350 A at 60 % duty has to get from a welding plug to a wire drive under a closed steel hood. In the elbow's frame, the plug's terminal is a flat face at x −240, z 121 and the drive's is at x −69, z 210. Both look up, both lie at y 80, and each has an M8 thread. Between them sits a 52 mm motor, lying along y, with its centre at x −137, z 153; stay at least 20 mm away from it. The hood's inside starts at x −273. The arm shakes all day, and 300 are needed a year.

Both ends are fixed and nothing moves between them, so a solid bar beats a cable with two lugs. I cut it from 4 mm copper, 25 mm wide, and bend it twice. That is 350 / 100 = 3.5 A/mm². Over about 0.27 m the resistance is some 47 µΩ, and at 271 A effective it makes 3.5 W, which a closed hood can shed.

From the plug it runs forward, climbs at x −204 and crosses above the motor at z 210. The gaps to the motor are 41 mm at the side and 31 mm on top. The rear end stops 21 mm short of the hood.

The inside bend radius is 4 mm, equal to the thickness. The holes are 10 mm for M8, to take up bending error between the two terminals. Nickel plating keeps the contact faces from oxidising.

The part in OpenSCAD (millimetres):

```openscad
// Bus bar.

$fn = 96;
eps = 0.01;

ELBOW_RISE = 200;

BRACKET_SEAT = 88;
BRACKET_SHEET = 3;
BRACKET_TOP = BRACKET_SEAT + BRACKET_SHEET;
FEED_MIDDLE = [-137, 0, ELBOW_RISE];
POWER_BLOCK = FEED_MIDDLE + [68, 0, 0];  // the drive's brass block reaches through the wall into the hood
BUS_Y = 80;
BUS_WIDE = 25;
BUS_THICK = 4;
WELD_PLUG = [-240, BUS_Y, BRACKET_TOP];
BUS_SPOTS = [WELD_PLUG + [0, 0, 30], POWER_BLOCK + [0, BUS_Y, 10]];
SCREW_HOLE = 10;

// Points on an arc about c, from angle a to angle b.
function arc(c, r, a, b, n = $fn / 4) =
    [for (i = [0:n]) c + r * [cos(a + (b - a) * i / n), sin(a + (b - a) * i / n)]];

// The section of the bent sheet, as (x, z).
module folded(thickness, radius) {
    x0 = BUS_SPOTS[0].x;
    z0 = BUS_SPOTS[0].z;
    x1 = BUS_SPOTS[1].x;
    z1 = BUS_SPOTS[1].z;
    outer = radius + thickness;
    low_bend = [x0 + 36 - outer, z0 + outer];
    high_bend = [x0 + 36 + radius, z1 - radius];

    polygon(concat(
        [[x0 - 12, z0]],
        arc(low_bend, outer, -90, 0),
        arc(high_bend, radius, 180, 90),
        [[x1 + 10, z1], [x1 + 10, z1 + thickness]],
        arc(high_bend, outer, 90, 180),
        arc(low_bend, radius, 0, -90),
        [[x0 - 12, z0 + thickness]]
    ));
}

// Carries 350 A from the welding plug, over the feed motor, to the power block.
module bus_bar() {
    difference() {
        translate([0, BUS_Y, 0])
            rotate([90, 0, 0])
                linear_extrude(height = BUS_WIDE, center = true)
                    folded(BUS_THICK, BUS_THICK);

        // screws
        for (p = BUS_SPOTS)
            translate(p - [0, 0, eps])
                cylinder(d = SCREW_HOLE, h = BUS_THICK + 2 * eps);
    }
}

bus_bar();
```
